A toy robot's right forearm joins a wheel, a car door and two swinging links. Coordinates: x to the back, y outward, z up, in mm. The links' eyes, 5 across, span z = 145.3 to 151 and turn by 68° on 2 mm steel pins at (x, y) = (28.2, 62.4) and (42.7, 58.7). The wheel, 34 across, turns with a 1.98 pin at x = 3, z = 138.5; its inner side is at y = 62.5 and the pin's head at y = 57. The door has a 4.4 thick post ending at y = 62, at (x, z) = (36.7, 155.2), for a 2.2 screw from inside, a 2 mm peg at (36.7, 140), and ribs that rest at y = 66.4. Above z = 151, a slider needs the corner inboard of the line (29.3, 56) to (22.4, 62.4). A child may press the hand down with 15 N at x = 3. 200,000 a year.

All the joints sit in one ABS moulding, so that wheel, door and links keep their places to each other.

The rear end is a housing with a cheek below and above the links' eyes, 5.9 mm apart for 5.7 mm eyes. The pins are pressed into 1.95 mm holes in both cheeks, which a side core draws. A 1.4 mm plate closes the outer side and seats the door's ribs. The screw clamps the door's post against a 2 mm floor, and the peg's hole stops the door from turning. One corner is bevelled for the slider.

Play and load set the housing's finer shapes. The front link's eye reaches y = 64.95 and the plate begins at 65.0, so with 0.1 mm play on its pin the eye would rub; beside the eye the plate is 0.35 mm thinner. Under a push on the hand the front link lifts the upper cheek with 15 x 39.7 / 14.5 = 41 N, 3.3 mm inboard of the plate's middle. A 1.5 mm wall, 8 mm deep, joins the two cheeks at their rear ends and takes this tilt of 41 x 3.3 = 135 N mm at 135 / 16 = 8 MPa. A plate up to z = 151.5 would hold the upper cheek by a neck of 0.8 mm; it rises to 152.5, which makes the neck as thick as the plate.

The hand is a shallow tray, 5 mm deep, with a 1.8 mm face and 2 mm rim (0.8 mm at the wrist's upper groove, 1.1 mm at the lower), open toward the wheel. At the housing 15 N gives 15 x 19.4 = 291 N mm; the face alone, about 14 mm high, takes this at 5 MPa. But the lower cheek, 9.2 mm wide and 2.2 mm thick, can't hold the tray alone. At x = 26 it would bear 15 x 23 = 345 N mm, which is 345 / 7.4 = 47 MPa at the least, and ABS yields at about 40: a child could break the hand off. So a block from x = 22.4 to 26 also joins the tray's end to the plate. It is 8.2 mm high with the cheek, and the push twists it with 15 x 21.2 = 318 N mm, at 318 / 27 = 12 MPa, about half of what ABS bears in shear. The plate, 15.5 mm high, takes the 345 N mm at 345 / 56 = 6 MPa. The wheel's pin runs in a 5.4 mm hub with a 2.2 mm bore. Fingers and cuff ribs are moulded in, so they need no extra parts.

The part in build123d (millimetres):

```python
"""Right forearm."""

import math
from functools import cache
from build123d import *

DRAFT = 0.7
GAP = 0.1  # room beyond a pin's end, and overlap of the chamfer cuts
RUNNING = 2.2  # hole that turns on a shaft
PRESSED = 1.95  # hole that grips a shaft
LEAD = 0.3  # chamfer at the mouth of a bore
SEAM = 0.4
PEG_HOLE = 2.15
SCREW = 2.2
CLEAR = 2.4
POST = 2 * SCREW  # thickness of the door's post
SHAFTS = {
    "Gear shaft": (20, [(0.5, 2.5)]), "Turret shaft": (18, [(0.5, 4), (12.5, 16)]), "Drive axle": (28, [(3, 25)]), "Rear axle": (92, [(0.5, 7), (85, 91.5)]),
    "Short pin": (7, [(0.5, 3.5)]), "Head pin": (10, [(0.5, 2)]), "Pin": (12, [(0.5, 2)]), "Neck pin": (16, [(0.5, 2.5)]), "Flap pin": (34, [(12, 22)]), "Crank rod": (46, [(0.5, 3)]), "Roof pin": (48, [(0.5, 3)]),
}
BAR = 30
BAR_OPEN = 79
BAR_AT = [(22.5, 33), (37, 29.3)]  # inner ends of the front and rear link, here called bars
BAR_END = [(x + BAR * math.cos(math.radians(BAR_OPEN)), y + BAR * math.sin(math.radians(BAR_OPEN))) for x, y in BAR_AT]
BAR_Z = (145.3, 151)
FIST_AT = (3, 138.5)


def toward(a, b):
    return math.degrees(math.atan2(b[1] - a[1], b[0] - a[0]))


def step(a, length, angle):
    return (a[0] + length * math.cos(math.radians(angle)), a[1] + length * math.sin(math.radians(angle)))


DOOR_SCREW_AT = (36.7, 155.2)
DOOR_SEAT = 2
DOOR_PEG_AT = (36.7, 140)
FOREARM_Y, HOUSING_Y, HOUSING_X, HOUSING_Z, ELBOW_Z = (57, 62), 66.4, (22.4, 47.6), 158.4, BAR_Z[0] - 2.4
FOREARM = [(-9.4, 133.6), (-9.4, 144.2), (-5, 145), (3, 145), (4.6, 143.8), (6.4, 145.1), (26, 145.1), (26, 130.4), (6.4, 130.8), (4.6, 132.8), (3, 132), (-6, 132)]
FINGERS, SLEEVE_RIBS, CUFF_RIBS = (135.6, 138.6, 141.6), (136.1, 138.3, 140.5, 142.7), [133.8 + 1.9 * k for k in range(6)]


def spot(axis, u, v, w):
    """The point at w along an axis; u and v are the other two coordinates, in the order x, y, z."""
    return {"x": (w, u, v), "y": (u, w, v), "z": (u, v, w)}[axis]


def slab(outline, start, end, draft=0, axis="z", r=0):
    """An outline with corner radius r, extruded from start to end; with draft it narrows on the way."""
    by = abs(end - start) * math.tan(math.radians(draft))
    low, high = ([spot(axis, u, v, w) for u, v in points] for points, w in ((outline, start), (inset(outline, by), end)))
    faces = [Face(Wire.make_polygon(points)) for points in (low, high)]
    if r:
        faces = [f.fillet_2d(radius, f.vertices()) for f, radius in zip(faces, (r, r - by))]
    if not draft:
        return Solid.extrude(faces[0], spot(axis, 0, 0, end - start))
    if r:
        return Solid.make_loft([f.outer_wire() for f in faces], True)
    sides = [Face(Wire.make_polygon([low[k - 1], low[k], high[k], high[k - 1]])) for k in range(len(low))]
    return Solid(Shell(faces + sides))


def block(us, vs, start, end, draft=0, axis="z", r=0):
    return slab([(us[0], vs[0]), (us[1], vs[0]), (us[1], vs[1]), (us[0], vs[1])], start, end, draft, axis, r)


def rod(at, start, end, d, draft=0, axis="z"):
    """A pin, hole or boss of diameter d at its start; with draft it narrows toward its end."""
    plane, length = Plane(spot(axis, *at, start), z_dir=spot(axis, 0, 0, end - start)), abs(end - start)
    return Solid.make_cone(d / 2, d / 2 - length * math.tan(math.radians(draft)), length, plane) if draft else Solid.make_cylinder(d / 2, length, plane)


def lead_in(at, face, way, d, axis="z", by=LEAD):
    """The chamfer at the mouth of a bore that runs from a face in the sense way."""
    return Solid.make_cone(d / 2 + by + GAP, d / 2 - GAP, by + 2 * GAP, Plane(spot(axis, *at, face - way * GAP), z_dir=spot(axis, 0, 0, way)))


def inset(outline, by):
    """A polygon moved inward."""
    out, n = [], len(outline)
    sign = math.copysign(1, sum(a[0] * b[1] - b[0] * a[1] for a, b in zip(outline, outline[1:] + outline[:1])))
    for i, p in enumerate(outline):
        a, b = toward(outline[i - 1], p), toward(p, outline[(i + 1) % n])
        turn = (b - a + 180) % 360 - 180
        out.append(step(p, by / math.cos(math.radians(turn / 2)), a + turn / 2 + 90 * sign))
    return out


CUT = Mode.SUBTRACT


def forearm_hollow():
    return slab(inset(FOREARM[:3] + [(24, 145), (24, 131.8), FOREARM[-1]], 2), FOREARM_Y[1] + 0.1, FOREARM_Y[0] + 1.8, DRAFT, "y")


def housing_pocket():
    return block((BAR_END[0][0] + 2.1, DOOR_SCREW_AT[0] - 3.6), (BAR_Z[1] + 1.6, HOUSING_Z - 1.2), HOUSING_Y + 0.1, FOREARM_Y[0] + 2, DRAFT, "y")


@cache
def make_right_forearm():
    (y0, y1), (x0, x1) = FOREARM_Y, HOUSING_X
    with BuildPart() as arm:
        add(slab(FOREARM, y1, y0, DRAFT, "y"))
        add([block((FOREARM[0][0] - 1, -5), (z - 0.35, z + 0.35), y0 - 1, y0 + 0.6, axis="y") for z in FINGERS], mode=CUT)
        add([block((FOREARM[0][0] - 1, FOREARM[0][0] + 0.6), (z - 0.35, z + 0.35), y0 - 1, y1 - 2, axis="y") for z in FINGERS], mode=CUT)
        add([block((12, 20), (z - 0.55, z + 0.55), y0 + 0.1, y0 - 0.5, axis="y") for z in SLEEVE_RIBS] + [block((8.6, 11), (z - 0.45, z + 0.45), y0 + 0.1, y0 - SEAM, axis="y") for z in CUFF_RIBS])
        add(forearm_hollow(), mode=CUT)
        # the wheel's hub, between two curved windows
        add(rod(FIST_AT, y0 - 1, y0 + 3, 10.4, axis="y") - block((FIST_AT[0] - 3.2, FIST_AT[0] + 3.2), (130, 150), y0 - 2, y1, axis="y"), mode=CUT)
        add(rod(FIST_AT, y0 + 0.2, y1 - 0.2, 5.4, DRAFT, "y"))
        # housing for the bars' ends
        add(block((x0, x1), (DOOR_PEG_AT[1] - 3, BAR_Z[1] + 1.5), HOUSING_Y, HOUSING_Y - 1.4, axis="y") - block((BAR_END[0][0] - 2.5, BAR_END[0][0] + 2.5), (BAR_Z[0] - 1, BAR_Z[1] + 1), HOUSING_Y - 1.05, HOUSING_Y - 2, axis="y"))  # thinner beside the front bar's eye
        add([block((x0, x1), (ELBOW_Z, BAR_Z[0] - 0.1), HOUSING_Y - 1, y0 - 0.8, DRAFT, "y"), slab([(x0 + 2.6, BAR_Z[1] + 0.1), (x1, BAR_Z[1] + 0.1), (x1, HOUSING_Z - 4), (x1 - 8, HOUSING_Z), (x0 + 6, HOUSING_Z), (x0 + 2.6, HOUSING_Z - 3.4)], HOUSING_Y - 0.7, y0 - 0.8, DRAFT, "y")])
        add([housing_pocket(), slab([(x0, y0 - 1), (x0 + 6.9, y0 - 1), (x0, y0 + 5.4)], BAR_Z[1], HOUSING_Z + 1)], mode=CUT)  # the bevel clears the arm slider
        # a block from the tray to the plate, a lip at the plate's front edge, and a wall between the cheeks' rear ends
        add([block((x0, FOREARM[6][0]), (DOOR_PEG_AT[1] - 3, BAR_Z[0] - 1), HOUSING_Y - 1, y1 - 1, DRAFT, "y"), block((x0, x0 + 1.5), BAR_Z, HOUSING_Y - 1, y1 + 2, axis="y"), block((x1 - 1.5, x1), (BAR_Z[0] - 1, BAR_Z[1] + 1), HOUSING_Y - 1, y0, DRAFT, "y")])
        add([rod(DOOR_SCREW_AT, HOUSING_Y + 1, y1, POST + 0.5, DRAFT, "y"), rod(DOOR_SCREW_AT, y0 - 2, y1 - DOOR_SEAT, 4.6, DRAFT, "y"), rod(DOOR_SCREW_AT, y0, y1 + 1, CLEAR, axis="y"), rod(DOOR_PEG_AT, y1, 70, PEG_HOLE, axis="y")], mode=CUT)
        add([rod(FIST_AT, y0 - 1, y1 + 1, RUNNING, axis="y"), lead_in(FIST_AT, y0 + 0.1, 1, RUNNING, "y")], mode=CUT)
        add([room for at in BAR_END for room in (rod(at, ELBOW_Z - 0.6, ELBOW_Z + SHAFTS["Pin"][0] + GAP, PRESSED), lead_in(at, ELBOW_Z, 1, PRESSED))], mode=CUT)
    return arm.part


result = make_right_forearm()
```
